On a folding two-blade propeller each blade turns on an M6 screw. The screws' lower ends are threaded into a hub 9 mm thick. Their upper ends need tying together, so that they are held on both sides of the blade. That tie is your part.

The screws stand 62 mm apart and are 20 mm long under a 10.5 mm head. Each passes your part and then a spacer sleeve, 10 mm across and 9.15 mm long, before it enters the hub. Keep at least 7.5 mm of thread engaged, with no tip standing out below the hub.

At 3,900 rpm a blade pulls outward with 2.3 kN, shared about equally by hub and tie. Spray mist; 3,200 a year.

The pull runs straight from one screw to the other, so a flat strap is enough. It is laser-cut from 3 mm 6061-T6, tumbled to take off the burrs and anodised.

The screws set the thickness. With 3 mm under the head and 9.15 mm of sleeve, 7.85 mm of thread is left for the hub: above the minimum, and short of its far side.

The strap carries half of 2.3 kN. It is 84 mm long, about 21 mm wide across the screw holes and narrows to 13 mm in the middle, where the metal would only add weight. Even there the stress is 1,150 / (13.2 × 3) = 29 MPa. The holes are 6.2 mm, close round the screws, and the metal beside them covers both the head and the end of the sleeve.

CAD program (CadQuery, mm):

```python
"""Blade strap."""

import cadquery as cq

BLADE_PIVOT = 31
STRAP_T = 3
STRAP_EDGE = [(-42, 12), (0, 6), (42, 12), (42, -12), (0, -6), (-42, -12)]

strap = (
    cq.Workplane("XY")
    .polyline(STRAP_EDGE)
    .close()
    .extrude(STRAP_T)
    .edges("|Z and (not <X) and (not >X)")
    .fillet(60)
    .edges("|Z and (<X or >X)")
    .fillet(10)
    .faces(">Z")
    .workplane(origin=(0, 0, STRAP_T))
    .rarray(2 * BLADE_PIVOT, 1, 2, 1)
    .hole(6.2)
)

result = strap
```
